This part joins a rubber vacuum cup to its holder and carries the air.

All depths run from the flat port face. The holder brings a male G3/8 stud up to 12 mm long and a sealing ring that bears on that face. The rubber's top lies at 14.5 mm. Under it, at 16 mm, is the top of an aluminium plate, tapped M12 x 1 down to 21.5 mm with a 12.6 mm mouth; the two are tightened to 10 N m before the rubber is moulded round them. The gripped sheet comes up to 31 mm, and metal must stay 5 mm clear of it.

Loads are 355 N of pull, and 473 N sideways acting at the sheet. Air at -0.6 bar leaves through a hose of 6 mm bore. Fitters use an open spanner with oily gloves. We need 12,000 a year in an oily press shop.

Free-cutting brass C360 suits two threads and a long bore, and 22 mm hexagon bar brings the spanner flats with it, so the part is turned only, then nickel plated.

The G3/8 thread is 9 mm long and runs out into a 17 mm relief that ends at 12.5 mm, so the longest stud cannot bottom before its ring seals. That relief leaves 2.3 mm of brass in the round foot. The 8 mm bore has 50 mm² against the hose's 28 mm².

A 17 mm shoulder seats on the plate. Side load makes 473 N x 15 mm = 7.1 N m there; with about 3 kN of preload the shoulder opens only at 9.9 N m. An undercut 10.6 mm across lets it seat fully. This is the smallest section under load, 38 mm², and carries the preload at about 80 MPa.

The stem ends at 23 mm, 8 mm clear of the sheet, in a taper from 12 to 10 mm.

The model, in CadQuery:

```python
"""Connector. Z runs up from the lip of the free cup, and the port face lies at z = 47.5, so a depth below that face is 47.5 - z."""

import math
import cadquery as cq

HEIGHT = 47.5
HEAD_TOP = 33
SKIN = 1.5  # rubber over the plate
PLATE_TOP = HEAD_TOP - SKIN
PORT_D = 16.662
PORT_L = 9
PORT_MOUTH_D = 17.4
PORT_RELIEF_D, PORT_DEPTH = 17, 12.5  # the thread runs out into a relief, which takes a 12 mm stud to ISO 1179
PORT_DRILL_D, DRILL_ANGLE = 15, 118
BORE_D = 8
HEX_AF, HEX_BOTTOM, HEX_TOP, HEX_CHAMFER = 22, 36, 45, 30
COLLAR_D, EDGE = 21.6, 0.3
HEX_CLEAR_R = 13  # the chamfers run out here, beyond the corners
HEX_DROP = (HEX_CLEAR_R - COLLAR_D / 2) * math.tan(math.radians(HEX_CHAMFER))
TIP_D, TIP_Z = 10, 24.5
STEM_D = 12
SHOULDER_D = 17  # seats on the plate
STEM_RELIEF_D, STEM_RELIEF_W = 10.6, 1.5
STEM_TOP = PLATE_TOP - STEM_RELIEF_W


def stem_outline():
    """Radius and height along the connector from its tip to the foot, before the relief is cut. The tip's cone centres it in the mould."""
    return [(TIP_D / 2, TIP_Z), (STEM_D / 2, TIP_Z + (STEM_D - TIP_D) / 2), (STEM_D / 2, PLATE_TOP), (SHOULDER_D / 2, PLATE_TOP),
            (SHOULDER_D / 2, HEAD_TOP), (COLLAR_D / 2, HEAD_TOP)]


def make_connector():
    floor = HEIGHT - PORT_DEPTH
    cone = (PORT_DRILL_D - BORE_D) / 2 / math.tan(math.radians(DRILL_ANGLE / 2))
    # Turned outside: stem, foot, chamfers of the hexagon, collar and sealing face
    turned = (
        cq.Workplane("XZ")
        .polyline([(0, TIP_Z), *stem_outline(), (COLLAR_D / 2, HEX_BOTTOM), (HEX_CLEAR_R, HEX_BOTTOM + HEX_DROP),
                   (HEX_CLEAR_R, HEX_TOP - HEX_DROP), (COLLAR_D / 2, HEX_TOP), (COLLAR_D / 2, HEIGHT - EDGE),
                   (COLLAR_D / 2 - EDGE, HEIGHT), (0, HEIGHT)])
        .close()
        .revolve(360, (0, 0, 0), (0, 1, 0))
    )
    # Flats of the bar
    bar = cq.Workplane("XY").polygon(6, HEX_AF / math.cos(math.pi / 6)).extrude(HEIGHT)
    # Relief of the stem's thread
    relief = (
        cq.Workplane("XY", origin=(0, 0, STEM_TOP))
        .circle(SHOULDER_D / 2)
        .circle(STEM_RELIEF_D / 2)
        .extrude(STEM_RELIEF_W)
    )
    # Air bore, drill's cone, relief, thread and mouth of the port
    port = (
        cq.Workplane("XZ")
        .polyline([(0, TIP_Z), (BORE_D / 2 + EDGE, TIP_Z), (BORE_D / 2, TIP_Z + EDGE), (BORE_D / 2, floor - cone), (PORT_DRILL_D / 2, floor),
                   (PORT_RELIEF_D / 2, floor), (PORT_RELIEF_D / 2, HEIGHT - PORT_L), (PORT_D / 2, HEIGHT - PORT_L),
                   (PORT_D / 2, HEIGHT - (PORT_MOUTH_D - PORT_D) / 2), (PORT_MOUTH_D / 2, HEIGHT), (0, HEIGHT)])
        .close()
        .revolve(360, (0, 0, 0), (0, 1, 0))
    )
    return turned.intersect(bar).cut(relief).cut(port)


result = make_connector()
```
